- Job: guide a robot's cables up through its turning base joint and form the inner wall of the grease chamber round them.
- Heights count from the seat on the fixed base. The seat has a 50 mm pilot bore, a face groove for an O-ring of 53 mm bore, and four M5 threads, 8 mm deep, on a 66 mm circle.
- Below, another piece fills the pilot bore up to 8.5 mm under the seat.
- The seat is a raised boss, about 90 mm across. A turning carrier with a 56 mm bore starts 12 mm up.
- A gear with a 52 mm bore turns round the tube from 72 to 135 mm.
- A lip seal for a 50 mm shaft turns with the upper housing; its lip runs at 139 mm. The housing is lowered blind over the tube.
- A cable clamp starts at 163 mm.
- Angled plugs, 21 × 32 mm end-on, must pass through.
- Speed: up to 34 rpm for the carrier and the housing, 1270 rpm for the gear. Needed: 800 a year.

The plug's diagonal is √(21² + 32²) = 38 mm, so a 44 mm bore passes it. The seal wants 50 mm outside, which leaves a 3 mm wall and 1 mm of air to the gear.

The tube is turned from hollow C45 bar. At 34 rpm the lip slides at only 0.09 m/s, so its track needs no hardening. It must be plunge-ground to Ra 0.2 to 0.8 µm, though, since the spiral left by turning would carry grease past the lip.

A 78 mm flange, 6 mm thick, covers the O-ring and takes four M5 screws. With 5 mm heads it stands 11 mm high, 1 mm under the carrier. Below it an 8 mm spigot of 49.96 mm centres the tube.

The top ends 149 mm above the seat in a 15° cone, 7 mm long, down to 46.2 mm. It opens the seal's lip as the housing comes down unseen. The cone starts 3 mm above the lip's running line. Both ends of the bore are chamfered for the cables.

The model, in CadQuery:

```python
"""Cable tube; z = 0 lies 82 mm below the seat on the fixed base."""

import math
import cadquery as cq

PLAY = 0.04  # taken off every spigot that slides into its pilot bore
M5_CLEAR = 5.5

TUBE_SEAL = (50, 72, 8)
TUBE_SEAT, TUBE_HOLES = 82, (4, 66, 45)  # count, pitch circle diameter, first angle
UPPER_BEARING = 207
TUBE_FOOT, TUBE_FLANGE, TUBE_TOP, TUBE_BORE = TUBE_SEAT - 8, TUBE_SEAT + 6, UPPER_BEARING + 24, 44
FLANGE_DIAMETER = 78
SEAL_LEAD, SEAL_LEAD_ANGLE = 7, 15  # the cone that opens the seal's lip: its length, and its angle to the axis
EDGE, BORE_LEAD = 0.5, 1  # 45 degree chamfers

spigot = (TUBE_SEAL[0] - PLAY) / 2
flange = FLANGE_DIAMETER / 2
tube = TUBE_SEAL[0] / 2
tip = tube - SEAL_LEAD * math.tan(math.radians(SEAL_LEAD_ANGLE))
bore = TUBE_BORE / 2

# Half section as (radius, z)
profile = [
    (bore + BORE_LEAD, TUBE_FOOT),
    (spigot - EDGE, TUBE_FOOT),
    (spigot, TUBE_FOOT + EDGE),
    (spigot, TUBE_SEAT),
    (flange - EDGE, TUBE_SEAT),
    (flange, TUBE_SEAT + EDGE),
    (flange, TUBE_FLANGE - EDGE),
    (flange - EDGE, TUBE_FLANGE),
    (tube, TUBE_FLANGE),
    (tube, TUBE_TOP - SEAL_LEAD),
    (tip, TUBE_TOP),
    (bore + EDGE, TUBE_TOP),
    (bore, TUBE_TOP - EDGE),
    (bore, TUBE_FOOT + BORE_LEAD),
]
body = cq.Workplane("XZ").polyline(profile).close().revolve(360, (0, 0, 0), (0, 1, 0))

# Screw holes
count, pcd, first = TUBE_HOLES
screw_holes = (
    cq.Workplane("XY", origin=(0, 0, TUBE_FLANGE))
    .polarArray(pcd / 2, first, 360, count)
    .circle(M5_CLEAR / 2)
    .extrude(-7)
)

result = body.cut(screw_holes)
```
